This lid closes the oil-filled gear room in a robot's elbow and carries the motor pack behind it.

Datum: the joint face and the forearm axis; x, y in mm, depths measured backwards.
- Housing outline: a band round circles (x, y, radius) (0, 0, 106), (62, 75, 86), (102, 152, 66), (40, 202, 50), (0, 203, 50).
- M6 threads: (±62, −36), (−62, 36), (0, −72), (133, 48), (157, 165), (100, 214), (20, 243), (−38, 205), (−58, 125).
- 6 mm dowel at (−48, 170), 8 mm proud.
- Idler pin: 20 mm, at (52.8, 81.4), 8.5 mm proud, 250 N sideways.
- Shaft: 20 mm, on the axis, in a 20 × 32 × 7 bearing whose rear face is at 80.
- Motor pack: about 12 kg, centred by a 185.9 mm spigot, 3 mm long, with its shoulder at 30; six M5 screws at radius 101.5, at 32, 87, 157, 212, 267 and 337°. Its gears, from 92 backwards, run in their own 1.9 litres of oil, which fill four fifths of their room; the gear room is filled to a third.
- Also wanted: an oil filler and a lifting point for an M12 eye, collar 30.
- 300 a year.

One piece has to be a cover, a bearing support and a motor mount, each at its own depth. A sand casting in A356 gives those steps cheaply at 300 a year, and only the working faces are milled.

The plate is 15 mm thick, with two ribs. A ring rises to 30 mm for the motor pack and has a 186 mm recess, 4 mm deep, so the 3 mm spigot never bottoms. In the middle a tapered boss reaches back to 80 mm. It holds the bearing in a seat bored 0.01 mm under size, with about 6 mm of wall round it, and its 25 mm bore clears the shaft.

The bearing alone doesn't seal that bore. The pack's oil could run through it into the gear room, and with the forearm pointing down its level could sink to the boss's end at 80 mm, 12 mm short of the pack's gears. With the forearm pointing up, the gear room's oil stands over the bore in its turn. So the bore opens to 30 mm, 14.5 mm deep from the joint face, for two 20 × 30 × 7 shaft seals back to back, with grease between them: a lip holds back only the oil it faces, so one faces the pack and the other the gear room. The lid then goes on over a fitting sleeve, which keeps the lips off the holes in the shaft's end.

The idler pin's reamed hole centres the lid, since gear spacing depends on it. The dowel only stops rotation, so its hole is a slot pointing at the pin, and no lid needs matching to a housing.

Screw heads are sunk to leave 9 mm of grip. Separate bosses take an M24 × 1.5 filler plug and the lifting eye, which has 22 mm of thread.

The part in CadQuery (millimetres):

```python
"""Gear lid. Its joint face is at z = -80, the forearm's axis is z, and backwards is -z."""

import math
import cadquery as cq

DRAFT = 1.5
STOCK = 3
LEAD_IN = 0.8
CLEAR = {3: 3.4, 4: 4.5, 5: 5.5, 6: 6.6, 8: 9, 10: 11, 12: 13.5, 16: 17.5, 20: 22}
TIGHT = 0.01
SLOT_FLOAT = 1
CENTRE = ((0, 0),)


def polar(r, angle, x=0, y=0):
    return x + r * math.cos(math.radians(angle)), y + r * math.sin(math.radians(angle))


def level(z):
    return cq.Workplane("XY", origin=(0, 0, z))


MODULE = 2
COVER = 15
IDLER_T = 61
WHEEL4_T = 36
IDLER4_X = MODULE * (WHEEL4_T + IDLER_T) / 2
LID_Z = -80
BARREL_Z = -110
MOTOR4_ANGLE = 57
PACK_ANGLE = 32


def wrap(z, circles):
    """The outline of a band round circles (x, y, r), which are listed anticlockwise."""
    pairs = list(zip(circles, circles[1:] + circles[:1]))
    ways = [math.degrees(math.atan2(b[1] - a[1], b[0] - a[0]) - math.acos((a[2] - b[2]) / math.dist(a[:2], b[:2]))) for a, b in pairs]
    band = level(z).moveTo(*polar(circles[0][2], ways[-1], *circles[0][:2]))
    for k, (a, b) in enumerate(pairs):
        turned = (ways[k] - ways[k - 1]) % 360
        band = band.threePointArc(polar(a[2], ways[k - 1] + turned / 2, *a[:2]), polar(a[2], ways[k], *a[:2]))
        band = band.lineTo(*polar(b[2], ways[k], *b[:2]))
    return band.close()


def spin(profile):
    """Revolves a profile of (r, z) about z."""
    return cq.Workplane("XZ").polyline(profile).close().revolve(360, (0, 0), (0, 1))


def holes(at, z0, z1, d):
    return level(z0).pushPoints(at).circle(d / 2).extrude(z1 - z0)


def ring_face(z0, z1, d, inner):
    """A ring face round a boss"""
    return level(z0).circle(d / 2).circle(inner / 2).extrude(z1 - z0)


def seat(z0, z1, d):
    """A bored seat with a lead-in at z0"""
    mouth = z0 + math.copysign(LEAD_IN, z1 - z0)
    return spin([(0, z1), (d / 2, z1), (d / 2, mouth), (d / 2 + LEAD_IN, z0), (0, z0)])


LOBE = [(0, 0, 106), (62, 75, 86), (102, 152, 66), (40, 202, 50), (0, 203, 50)]
LID_SCREWS = [*[polar(72, a) for a in (150, 210, 270, 330)], (133, 48), (157, 165), (100, 214), (20, 243), (-38, 205), (-58, 125)]
LID_DOWEL, FILLER = (-48, 170), (-12, 138)
BARREL_SCREWS = [polar(101.5, a + PACK_ANGLE) for a in (0, 55, 125, 180, 235, 305)]
BOSS_Z = -160
SEAL20 = (20, 30, 7)  # two of these shaft seals, back to back, keep the pack's oil and the gear room's apart
LID_EYE, LID_EYE_Z, LID_RIBS = (46, 228), LID_Z - 30, [((54, 88), (46, 222)), ((-22, 156), (-22, 215))]


def gear_lid_body():
    face = LID_Z + STOCK
    lid = wrap(face, LOBE).extrude(LID_Z - COVER - face, taper=DRAFT).faces("<Z").edges().fillet(5)
    lid = lid.union(spin([(0, face), (108, face), (107, BARREL_Z - STOCK), (84, BARREL_Z - STOCK), (82, LID_Z - COVER + 1), (25, LID_Z - COVER + 1), (22, BOSS_Z - STOCK), (0, BOSS_Z - STOCK)]))
    lid = lid.union(level(face).moveTo(*FILLER).circle(25).extrude(LID_Z - 23 - face, taper=DRAFT))
    # for a lifting eye DIN 580 M12, which steadies the arm: collar 30
    lid = lid.union(level(face).moveTo(*LID_EYE).circle(19).extrude(LID_EYE_Z - STOCK - face, taper=DRAFT))
    for rib in LID_RIBS:
        lid = lid.union(wrap(face, [(*spot, 6) for spot in rib]).extrude(LID_Z - 19.5 - face, taper=3).faces("<Z").edges().fillet(3))
    return lid


def make_gear_lid():
    idler = polar(IDLER4_X, MOTOR4_ANGLE)
    # The slot points at the pin that centres the piece: its dowel only keeps the piece from turning, and their distance doesn't count.
    slot_angle = math.degrees(math.atan2(LID_DOWEL[1] - idler[1], LID_DOWEL[0] - idler[0]))
    return (
        gear_lid_body()
        .cut(level(LID_Z).box(290, 375, STOCK, centered=False).translate((-115, -115, 0)))
        .cut(level(LID_Z).center(*LID_DOWEL).slot2D(6 + 2 * SLOT_FLOAT, 6, slot_angle).extrude(-COVER))
        .cut(holes([idler], LID_Z, LID_Z - 9, 20))
        .cut(level(BOSS_Z - STOCK).rect(50, 50).extrude(STOCK))
        .cut(ring_face(BARREL_Z - STOCK, BARREL_Z, 220, 150))
        .cut(ring_face(BARREL_Z, BARREL_Z + 4, 186, 150))
        .cut(seat(BOSS_Z, BOSS_Z + 7, 32 - TIGHT))
        .cut(holes(CENTRE, BOSS_Z + 7, LID_Z, 25))
        .cut(seat(LID_Z, LID_Z - 2 * SEAL20[2] - 0.5, SEAL20[1]))
        .cut(holes(BARREL_SCREWS, BARREL_Z, BARREL_Z + 11, 5))
        .cut(holes(LID_SCREWS, LID_Z - COVER - 1, LID_Z - 9, 11))
        .cut(holes(LID_SCREWS, LID_Z, LID_Z - 9, CLEAR[6]))
        .cut(holes([FILLER], LID_Z - 24, LID_Z - 20, 50))
        .cut(holes([FILLER], LID_Z - 20, LID_Z, 24))
        .cut(holes([LID_EYE], LID_EYE_Z - STOCK, LID_EYE_Z, 38))
        .cut(holes([LID_EYE], LID_EYE_Z, LID_EYE_Z + 22, 12))
    )


result = make_gear_lid()
```
